Wanted: a sliding pinion for the thread selector of a lathe, 32 teeth, module 1.5, 20 degrees. It drives a 10 mm wide idler 69 mm away; the idler's middle plane is the datum.

The idler hangs on an iron yoke, which swings about the pinion's axis and must travel along the shaft with the pinion. The yoke's boss has a 32 mm bore and lies 6.1 to 18 mm left of the datum. A coil spring round the shaft, 30 mm outside and of 1.8 mm wire, presses on the pinion's left end with up to about 50 N and has to push the yoke along.

The shaft is 20 mm with a round-ended key 6 x 6 x 100. The pinion travels 48 mm each way from mid-stroke; there the key reaches from 59 mm left to 41 mm right of the datum. Torque is up to 28 N m, in splashed oil. Yearly need: 300.

Besides driving the idler, this pinion is the yoke's pivot and pushes it along the shaft, so a long hub grows from the left of the teeth.

The teeth are 12 mm wide, 1 mm more than the idler on each side. They carry 28 N m / 24 mm = 1,170 N, or 1,170 / (10 x 1.5 x 0.36) = about 215 N/mm² at the root. That calls for a gear steel: 16MnCr5, turned and hobbed.

The hub is ground to 31.95 mm and turns in the yoke's 32 mm bore. A circlip groove just beyond the yoke traps it with 0.2 mm of play, and the circlip passes the spring's push on. The hub's end face, between 20 and 32 mm, seats the spring.

In all the pinion is 29 mm long. At either end of its stroke at least 16 mm still lie on the key, 13 mm of them on its straight part: 2,800 N / (13 x 2.5 mm²) = 86 N/mm². The 20.05 mm bore lets it slide.

The model, in CadQuery:

```python
"""Tumbler pinion."""

import math
import cadquery as cq


def polar(radius, angle):
    return radius * math.cos(math.radians(angle)), radius * math.sin(math.radians(angle))


KEY = {20: (6, 6, 3.5, 2.8)}  # by shaft: width, height, depth in the shaft, in the hub
CIRCLIP = {32: (30.3, 1.5, 5.2, 3.6)}  # by shaft: groove, thickness, lug, back
RUN = 0.05
SLIP = 0.03
BACKLASH = 0.12
FEED_MODULE = 1.5
FEED_W = 12
TUMBLER_CLIP_Z = -19.6


def tooth_outline(module, count):
    """Involute teeth of 20 degrees, one of them on +x."""
    pitch, pressure = module * count / 2, math.radians(20)
    thick = module * math.pi / 2 - BACKLASH
    base, tip, root = pitch * math.cos(pressure), pitch + module, pitch - 1.25 * module

    def half(r):
        roll = math.acos(min(base / r, 1))
        return math.degrees(thick / (2 * pitch) + math.tan(pressure) - pressure - math.tan(roll) + roll)

    sketch = cq.Workplane("XY", origin=(0, 0, -FEED_W / 2)).moveTo(*polar(root, -half(base)))
    for k in range(count):
        angle = 360 * k / count
        sketch = (
            sketch.lineTo(*polar(base, angle - half(base)))
            .threePointArc(polar(pitch, angle - half(pitch)), polar(tip, angle - half(tip)))
            .lineTo(*polar(tip, angle + half(tip)))
            .threePointArc(polar(pitch, angle + half(pitch)), polar(base, angle + half(base)))
            .lineTo(*polar(root, angle + half(base)))
            .lineTo(*polar(root, angle + 360 / count - half(base)))
        )
    return sketch.close()


span = (-23, FEED_W / 2)
length = span[1] - span[0]

hub = (
    cq.Workplane("XY", origin=(0, 0, span[0]))
    .circle((32 - RUN) / 2)
    .extrude(length)
    .faces("<Z")
    .edges()
    .chamfer(0.5)
)
teeth = tooth_outline(FEED_MODULE, 32).extrude(FEED_W)

bore = cq.Workplane("XY", origin=(0, 0, span[0])).circle((20 + RUN) / 2).extrude(length)

width, _, _, deep = KEY[20]
keyway = cq.Workplane("XY", origin=(0, 0, span[0])).box(
    20 / 2 + deep, width + SLIP, length, centered=(False, True, False)
)

groove, thick, _, _ = CIRCLIP[32]
clip_groove = (
    cq.Workplane("XY", origin=(0, 0, TUMBLER_CLIP_Z - 0.05))
    .circle(32 / 2)
    .circle(groove / 2)
    .extrude(thick + 0.1)
)

result = hub.union(teeth).cut(bore).cut(keyway).cut(clip_groove)
```
